Needed: 100 a year of the plate that holds the stern of an underwater vehicle's hull to its deck, clamps the hull's end cap and forms the rear foot. Datums are the floor, the centre plane and the cap's aft face.

- Cap: 118 mm across, axis at height 68 mm, six M3 screws on a 109 mm circle, one straight up.
- Fittings with 16 mm hexagons stand out of the cap, within 42 mm of its axis, and need a spanner.
- Deck: underside at 131.5 mm; two M3 nuts, 52 mm either side and 13 mm behind the cap.
- A 6 mm upright anchor plate meets the deck on the centre plane, right behind this part. Keep 40 mm clear there for it and a key. Its two feet bear on this part's aft face, under the cap's top and bottom screws.
- Leads up to 5 mm thick pass at 48.5 mm either side, height 115 mm, in split grommets for 13 mm holes. Their ends already carry 16 mm fittings.
- Recovery by the tether pulls the deck aft with 880 N, most of it held at the bow. Toward a manhole the same 880 N pulls 45° upward at the anchor, whose feet pass the upward part, 622 N, through this part to the hull.

The leads arrive with fittings that won't go through a 13 mm hole, so each hole opens to the plate's side through a 5.5 mm slit. The lead is laid in and the split grommet closes round it.

I cut the plate from 3 mm 5052 sheet and bend it, then anodise it against the water. The lead holes end 4 mm below the tabs' bends, where bending would pull them out of shape, so they and their slits are milled between bending and anodising. Only a share of the recovery pull reaches its tabs, but the lead slits weaken its corners, so that is to be proved by a pull, both straight aft and 45° upward. A 92 mm window leaves 4 mm or more round the cap's fittings and still 6.8 mm of metal inside the screw holes, so the ring clamps the cap all round.

The deck's seat is two tabs, each 33 mm wide, bent aft. Between them 48 mm stays open for the anchor and the key. The upper body is 114 mm wide to reach the deck screws. Below, it narrows to 90 mm, and the foot bends forward under the hull, the opposite way to the tabs.

The model, in FreeCAD:

```python
"""Rear plate. Its front face is y = 0."""

import math
import FreeCAD as App
import Part
from FreeCAD import Vector

M3_CLEAR = 3.4
SHEET, BEND_R = 3, 3  # deck, end plates and bracket: one gauge, sized for the tether's pull
BEND_OUT = SHEET + BEND_R
AXIS_Z = 68
TUBE_L = 300
FLANGE_D = 118
COLLAR_T = 7
BOLT_PCD = 109
DOME_Y = 2
DOME_WALL = 4
CAP_RIM = 4
BOW_Y = DOME_Y + DOME_WALL  # outer face of the bow flange
TUBE_Y = BOW_Y + COLLAR_T
STERN_Y = TUBE_Y + TUBE_L + COLLAR_T  # outer face of the stern flange
CAP_Y = STERN_Y + CAP_RIM
DECK_Z = 134.5
UNDER_Z = DECK_Z - SHEET
PLATE_W = 90
FOOT_L = 14
REAR_W, REAR_LIP, REAR_TAB_W, REAR_HOLE, REAR_SCREW = 114, 19, 33, 92, (52, CAP_Y + 13)
LEAD_HOLE, LEAD_AT, LEAD_SLIT = 13, (48.5, 115), 5.5  # potted leads are laid into the rear plate from the side
RELIEF = SHEET


def polar(radius, angle):
    return radius * math.cos(math.radians(angle)), radius * math.sin(math.radians(angle))


def circle_of(pcd, count, first=0):
    return [polar(pcd / 2, first + 360 / count * k) for k in range(count)]


STERN_BOLTS = circle_of(BOLT_PCD, 6, 90)


def folded(x, width, points, thickness=SHEET):
    """Bent sheet, centred on x, from its middle line in y and z; the inside radius is one thickness."""
    start, corner, end = [Vector(x - width / 2, y, z) for y, z in points]
    u = (start - corner).normalize()
    v = (end - corner).normalize()
    diagonal = (u + v).normalize()
    centre = corner + (u + v) * (1.5 * thickness)
    half, inner, outer = thickness / 2, thickness, 2 * thickness
    edges = [
        Part.LineSegment(start - v * half, centre - v * outer).toShape(),
        Part.Arc(centre - v * outer, centre - diagonal * outer, centre - u * outer).toShape(),
    ]
    edges += Part.makePolygon([centre - u * outer, end - u * half, end + u * half, centre - u * inner]).Edges
    edges.append(Part.Arc(centre - u * inner, centre - diagonal * inner, centre - v * inner).toShape())
    edges += Part.makePolygon([centre - v * inner, start + v * half, start - v * half]).Edges
    return Part.Face(Part.Wire(edges)).extrude(Vector(width, 0, 0))


def bore_y(d, x, z):
    return Part.makeCylinder(d / 2, SHEET + 2, Vector(x, -1, z), Vector(0, 1, 0))


REAR_TABS, REAR_SHOULDER = [s * (REAR_W - REAR_TAB_W) / 2 for s in (-1, 1)], UNDER_Z - BEND_OUT - RELIEF


def blend(x, side, radius=4):
    """Start, middle and end of the fillet from the upright edge at x to the flange circle."""
    across = x + radius
    up = side * math.sqrt((FLANGE_D / 2 + radius) ** 2 - across ** 2)
    to_edge = Vector(-1, 0, 0)
    to_circle = Vector(-across, 0, -up).normalize()
    centre = Vector(across, 0, AXIS_Z + up)
    return [centre + d * radius for d in (to_edge, (to_edge + to_circle).normalize(), to_circle)]


def rear_face(bottom, top):
    """The rear plate's upright part, with its two tabs up to top."""
    low = blend(PLATE_W / 2, -1)
    high = blend(REAR_W / 2, 1)
    tab_x = REAR_W / 2 - REAR_TAB_W
    crown_x = math.sqrt((FLANGE_D / 2) ** 2 - (REAR_SHOULDER - AXIS_Z) ** 2)
    crown = Vector(crown_x, 0, REAR_SHOULDER)

    right = [
        Part.LineSegment(Vector(PLATE_W / 2, 0, bottom), low[0]).toShape(),
        Part.Arc(*low).toShape(),
        Part.Arc(low[2], Vector(FLANGE_D / 2, 0, AXIS_Z), high[2]).toShape(),
        Part.Arc(*high).toShape(),
    ]
    right += Part.makePolygon([
        high[0],
        Vector(REAR_W / 2, 0, top),
        Vector(tab_x, 0, top),
        Vector(tab_x, 0, REAR_SHOULDER),
        crown,
    ]).Edges
    left = [e.mirror(Vector(0, 0, 0), Vector(1, 0, 0)) for e in reversed(right)]
    over = Part.Arc(crown, Vector(0, 0, AXIS_Z + FLANGE_D / 2), Vector(-crown_x, 0, REAR_SHOULDER)).toShape()
    under = Part.LineSegment(Vector(-PLATE_W / 2, 0, bottom), Vector(PLATE_W / 2, 0, bottom)).toShape()
    face = Part.Face(Part.Wire(right + [over] + left + [under])).extrude(Vector(0, SHEET, 0))

    face = face.cut(bore_y(REAR_HOLE, 0, AXIS_Z))
    for x, z in STERN_BOLTS:
        face = face.cut(bore_y(M3_CLEAR, x, AXIS_Z + z))
    for s in (-1, 1):
        face = face.cut(bore_y(LEAD_HOLE, s * LEAD_AT[0], LEAD_AT[1]))
        corner = Vector(s * REAR_W / 2 - LEAD_HOLE / 2, -1, LEAD_AT[1] - LEAD_SLIT / 2)
        face = face.cut(Part.makeBox(LEAD_HOLE, SHEET + 2, LEAD_SLIT, corner))
    return face


mid = SHEET / 2
plate = rear_face(BEND_OUT, UNDER_Z - BEND_OUT)
bends = [folded(0, PLATE_W, [(mid, BEND_OUT + 1), (mid, mid), (SHEET - FOOT_L, mid)])]
for x in REAR_TABS:
    bends.append(folded(x, REAR_TAB_W, [(mid, UNDER_Z - BEND_OUT - 1), (mid, UNDER_Z - mid), (REAR_LIP, UNDER_Z - mid)]))
plate = plate.multiFuse(bends).removeSplitter()

ends = [
    e for e in plate.Edges
    if abs(e.Length - SHEET) < 0.01
    and min(abs(e.CenterOfMass.y - y) for y in (SHEET - FOOT_L, REAR_LIP)) < 0.01
]
plate = plate.makeFillet(3, ends)
for s in (-1, 1):
    at = Vector(s * REAR_SCREW[0], REAR_SCREW[1] - CAP_Y, UNDER_Z - SHEET - 1)
    plate = plate.cut(Part.makeCylinder(M3_CLEAR / 2, SHEET + 2, at))

result = plate
Part.show(result)
```
